Design the tube that joins a quadcopter's folding hinge to its motor housing. From the tube's inner end: a 17.9 mm hinge spigot reaches 30 mm inside it; the housing's 20.1 mm bore grips its last 36 mm and stops it at 256 mm; the motor's axis is at 260 mm. M3 set screws enter from below at 24 mm and 240 mm, and must hold the motor square to the hinge. A locking nut goes on over one end and slides 36 mm along the tube, dragging an O-ring of 19.5 mm bore and 1.5 mm cord. Power and antenna leads run inside. The rotor lifts with 50 N, and the arm should bend by no more than 2 mm. Production is 200 a year.

Stiffness for little weight points to roll-wrapped carbon tube, bought at 20 × 18 mm and sawn to 256 mm. At 100 GPa, 50 N raises the motor by 50 × 260³ / (3 × 100,000 × 2,700) = 1.1 mm. Bending stress at the hinge end is 13 N·m / 270 mm³ = 48 MPa, and the average is about the same at the first screw hole. The hole's edge sees three to five times that, 150 to 250 MPa, where woven carbon breaks at about 600 MPa.

Both 3.1 mm holes go through the lower wall only, on one line, and are drilled in one jig. That line is what sets the motor square to the hinge.

A sawn carbon edge would cut the O-ring. Each end therefore has a turned lead-in, 1.5 mm long at 15°, which brings the tip down to 19.2 mm. The ring's 19.5 mm bore passes over that and then stretches up the cone. Drilled edges would cut it too: it crosses the 240 mm hole when the nut is fitted, and the 24 mm hole whenever the nut slides. The edges of holes and lead-ins are therefore rounded with emery, and the ring goes on with silicone grease.

The part in FreeCAD (millimetres):

```python
"""Front arm tube. z runs outward from its inner end, and +x points down in flight."""

import math
import FreeCAD as App
import Part
from FreeCAD import Vector

GLUE_GAP = 0.2  # bonded seat, on the diameter
M3 = 3
DOWEL_HOLE = M3 + GLUE_GAP / 2  # for the set screws that clock the tube
FRONT_ARM = dict(x=77, heading=59, hinge=139, motor=417, cant=0, inner=45)
ARM_TUBE = 20
ARM_BORE = 18
TONGUE_STEP = 18
TONGUE_PEG = 42
RING_LEAD = (1.5, 15)  # length and angle of the O-ring's lead-in on each end of the tube (ISO 3601-2)
TUBE_END = -4
HEAD_PEG = -20


def polar(r, angle):
    return r * math.cos(math.radians(angle)), r * math.sin(math.radians(angle))


def rod(a, b, d):
    way = b - a
    return Part.makeCylinder(d / 2, way.Length, a, way)


def turned(profile):
    """Revolves (diameter, height) points about the z axis."""
    points = [Vector(d / 2, 0, z) for d, z in profile]
    face = Part.Face(Part.makePolygon(points + points[:1]))
    return face.revolve(Vector(0, 0, 0), Vector(0, 0, 1), 360)


def arm_tube_long(arm):
    return arm["motor"] + TUBE_END - arm["hinge"] - TONGUE_STEP


def arm_tube_holes(arm):
    """Turn from the underside, and place along the tube: one for the housing's set screw, one for the hinge spigot's. With no cant at the hinge, the same hole serves left and right arms."""
    return [(0, arm_tube_long(arm) + HEAD_PEG - TUBE_END), *((turn, TONGUE_PEG - TONGUE_STEP) for turn in sorted({-arm["cant"], arm["cant"]}))]


def ring_lead(end, inward):
    """Diameter and place of the tip and the foot of the cone that the locking nut's O-ring rides up."""
    long, angle = RING_LEAD
    return [(ARM_TUBE - 2 * long * math.tan(math.radians(angle)), end), (ARM_TUBE, end + inward * long)]


arm = FRONT_ARM

long = arm_tube_long(arm)
part = turned([(ARM_BORE, 0), (ARM_BORE, long), *ring_lead(long, -1), *ring_lead(0, 1)[::-1]])
for turn, z in arm_tube_holes(arm):
    part = part.cut(rod(Vector(0, 0, z), Vector(*polar(ARM_TUBE, turn), z), DOWEL_HOLE))

result = part.removeSplitter()
Part.show(result)
```
